Background: a robot's shoulder joint has a motor and a cable loop in an open tray on one side. This cover closes the tray.

Requirements, measured from the joint's axis, in mm:
- The tray's faced rim follows a string round two circles: radius 119 on the axis, and radius 82 centred 66 back and 105 down.
- Seven M4 threads in the rim. Along the line from the first centre to the second, and to each side: -112 on the line; -54, ±98; 62, ±98; 171, ±58.
- The motor's end, 70 across and on the axis, stands 15 out of the rim's plane. Moving cables stand out 12.
- Round its lowest 23, the rim is sunk into the turret below the joint: a wall runs 1 outside the rim's outline and stands up to 15 out of its plane.
- Two M4 fixing points for a customer's cables, at 78 and 45 back, both 98 down. Oil must not get in through them.
- Knocks from hands and workpieces; IP40.
- The shop builds 400 robots a year, with one cover each.

The motor stands 15 mm out, so the cover is 22 mm high with a 4 mm wall: 18 mm inside, and 3 mm of air over the motor.

It is sand-cast in A356. At 400 a year a pattern pays where a pressing tool for this pear shape would not, and a casting brings its own screw bosses. Draft is 1.5 degrees and the outer edge has a 6 mm radius all round.

Seven bosses of 13 mm diameter reach down to the joint, so the M4 screws clamp metal on metal and cannot bend the wall. Their heads sit in counterbores, 15 mm above the rim and 7 mm deep. The joint is faced for liquid gasket.

The two cable threads share a pad raised by 3 mm. They are blind, 5 mm deep, with a boss behind each, so no oil passes. The outer face stays flat down to the lower tip, which stands at least 7 mm out of the turret's wall. A slope over the lowest 41 mm would bring the tip 7.5 mm closer to that wall, but the face would be down to 16.5 mm at the lowest screw, and its 4 mm head would stand out by 2.5 mm. The slope would also take all of the edge's radius round the lowest 9 mm, and leave a bare corner where hands knock.

CAD program (CadQuery, mm):

```python
"""Shoulder cover. The joint's axis runs along Y at x = 130, z = 450. The rim's plane is y = -116, and out of it is -Y; back is -X and down is -Z."""

import math
import cadquery as cq

J2_X, J2_Z = 130, 450
DRAFT = math.tan(math.radians(1.5))
STOCK = 2.5  # left on cast faces that are machined
PITCH = {4: 0.7}
TAP_DRILL = {4: 3.3}
CLEAR = {4: 4.5}
SINK = {4: 8}


def pear(big, small, stations):
    """Places (along, across) on a pear-shaped outline, from its big circle toward the small one; each is mirrored."""
    length = math.dist(big[:2], small[:2])
    ux, uz = (small[0] - big[0]) / length, (small[1] - big[1]) / length
    return [(big[0] + ux * s - uz * t, big[1] + uz * s + ux * t) for s, across in stations for t in sorted({across, -across})]


def loop(outline, inset, level):
    """The outline round two circles (x, z, radius), in the plane y = level."""
    big, small = outline
    along = math.atan2(small[1] - big[1], small[0] - big[0])
    turn = math.acos((big[2] - small[2]) / math.dist(big[:2], small[:2]))

    def on(circle, angle):
        x, z, r = circle
        return x + (r - inset) * math.cos(angle), z + (r - inset) * math.sin(angle)

    return (
        cq.Workplane("XZ", origin=(0, level, 0))
        .moveTo(*on(big, along + turn))
        .threePointArc(on(big, along + math.pi), on(big, along - turn))
        .lineTo(*on(small, along - turn))
        .threePointArc(on(small, along), on(small, along + turn))
        .close()
        .val()
    )


def tapered(outline, levels, radius):
    """A body through two (level, inset) stations, with a fillet round its outer face."""
    body = cq.Solid.makeLoft([loop(outline, by, level) for level, by in levels], True)
    return cq.Workplane(obj=body).faces("<Y").edges().fillet(radius)


def bosses(start, end, places, radius=6.5):
    end_radius = radius + 1.3 * DRAFT * (start - end)
    return cq.Workplane("XZ").newObject([
        cq.Solid.makeCone(radius, end_radius, start - end, cq.Vector(x, start, z), cq.Vector(0, -1, 0))
        for x, z in places
    ])


NEAR_CHEEK = [(J2_X, J2_Z, 119), (64, 345, 82)]
NEAR_SEAT = -116
NEAR_CHEEK_SCREWS = pear(*NEAR_CHEEK, [(-112, 0), (-54, 98), (62, 98), (171, 58)])
COVER_WALL = 4
PAD_THREAD, PAD_BOSS = 5, 11  # the cable pads' holes are blind, with a boss behind each
SHOULDER_COVER_H, SHOULDER_COVER_GRIP = 22, 15
SHOULDER_PAD = [(52, 352), (85, 352)]

top = NEAR_SEAT - SHOULDER_COVER_H
pad_top = top - 3

# Its face is flat down to the lower tip, so that every screw head is sunk and the edge keeps its radius.
outside = tapered(NEAR_CHEEK, [(NEAR_SEAT, 0), (top, DRAFT * SHOULDER_COVER_H)], 6)
pad = tapered([(x, z, 7) for x, z in SHOULDER_PAD], [(top + 1, -0.4), (pad_top, 0)], 1.5)

# The hollow, with a boss for each screw and behind each pad hole
low = NEAR_SEAT + STOCK
hollow = (
    tapered(
        NEAR_CHEEK,
        [(low + 1, COVER_WALL - 0.2), (top + COVER_WALL, COVER_WALL + 1.3 * DRAFT * SHOULDER_COVER_H)],
        2,
    )
    .cut(bosses(low + 2, top, NEAR_CHEEK_SCREWS))
    .cut(bosses(pad_top + PAD_BOSS, pad_top, SHOULDER_PAD, 4.5))
)
cover = outside.union(pad).cut(hollow)

# Counterbored clearance holes
cover = (
    cover.copyWorkplane(cq.Workplane("XZ", origin=(0, top, 0)))
    .pushPoints(NEAR_CHEEK_SCREWS)
    .cboreHole(CLEAR[4], SINK[4], SHOULDER_COVER_H - SHOULDER_COVER_GRIP)
)

# Tapped holes of the pads: the thread, then the rest of the tap drill's hole
result = (
    cover.copyWorkplane(cq.Workplane("XZ", origin=(0, pad_top, 0)))
    .pushPoints(SHOULDER_PAD)
    .cboreHole(TAP_DRILL[4], 4, PAD_THREAD, PAD_THREAD + 4 * PITCH[4])
)
```
